Packed with each pipette, 20,000 a year, this hand tool does two jobs. It turns a dose-setting sleeve whose 20 mm head has four notches, 3.4 mm wide, 2 mm deep and open outward from 7 mm radius; a 10.9 mm stem rises through the head, the button's lower edge is 10.5 mm above it, and the tool comes in from the thumb's side over a 20.9 mm well, whose rim there stands up to 2.8 mm above the head. It also tightens the tip holder to 0.6 N·m by a hexagon, at most 10.95 mm across flats where it can be reached, which must be approached from below along a slimmer shaft.

Both jobs fit on one flat plate, 2.5 mm thick, moulded in glass-filled nylon for stiffness.

One end is an open jaw, 11.3 mm wide, that straddles the stem. Two prongs stand 4.8 mm off the plate: 2.8 mm to clear the well's rim and 2 mm to fill the notches. Plate and prongs together are 7.3 mm high, which leaves 0.4 mm to spare between the button and the highest part of that rim. The prongs are 3 mm wide and start at 7.2 mm radius.

The other end is a closed hexagonal eye, 11.2 mm across flats, which slips up the shaft. A closed eye can't spread as a jaw would. At least 3.5 mm of material surrounds its corners. The eye's centre is 40 mm from the jaw's, so 0.6 N·m takes about 15 N at the far end. A flat of the eye faces the shank, so the moulding's weld line misses the corners.

The model, in CadQuery:

```python
"""Service key. It lies on its back, with the jaw's centre on the origin and its prongs up."""

import math

import cadquery as cq

DRAFT = 0.55  # degrees, on the long faces that a core or a mould half slides along
PLAY = 0.2  # from the notches' inner ends to the prongs, on the radius
NOTCH_R = 7
KEY_L, KEY_W, KEY_T, KEY_HEAD_D, KEY_JAW, KEY_JAW_L = 50, 14, 2.5, 20, 11.3, 5.5
KEY_EYE_X, KEY_EYE_AF, KEY_EYE_R = KEY_L - KEY_HEAD_D / 2, 11.2, 0.5
PRONG_W, PRONG_T, PRONG_H = 3, 2.4, 4.8

shank = cq.Workplane("XY").box(KEY_EYE_X, KEY_W, KEY_T, centered=(False, True, False))
plate = (
    cq.Workplane("XY")
    .pushPoints([(0, 0), (KEY_EYE_X, 0)])
    .circle(KEY_HEAD_D / 2)
    .extrude(KEY_T)
    .union(shank)
    .edges("|Z")
    .edges(cq.selectors.BoxSelector((0, -KEY_W, 0), (KEY_EYE_X, KEY_W, KEY_T)))
    .fillet(KEY_W)
)

jaw = (
    cq.Workplane("XY")
    .center(-KEY_JAW_L, 0)
    .slot2D(2 * KEY_JAW_L + KEY_JAW, KEY_JAW)
    .extrude(KEY_T)
)
jaw_end = (
    cq.Workplane("XY")
    .center(-KEY_JAW_L - KEY_HEAD_D / 2, 0)
    .rect(KEY_HEAD_D, 2 * KEY_HEAD_D)
    .extrude(KEY_T)
)

# A closed eye for the tip holder's hexagon; a flat faces the shank, so the weld line misses the corners
eye = (
    cq.Workplane("XY", origin=(KEY_EYE_X, 0, 0))
    .transformed(rotate=(0, 0, 30))
    .polygon(6, KEY_EYE_AF / math.cos(math.radians(30)))
    .extrude(KEY_T)
    .edges("|Z")
    .fillet(KEY_EYE_R)
)

prong_y = NOTCH_R + PLAY + PRONG_T / 2
prongs = (
    cq.Workplane("XY", origin=(0, 0, KEY_T))
    .pushPoints([(0, prong_y), (0, -prong_y)])
    .rect(PRONG_W, PRONG_T)
    .extrude(PRONG_H, taper=DRAFT)
)

result = plate.cut(jaw).cut(jaw_end).cut(eye).union(prongs)
```
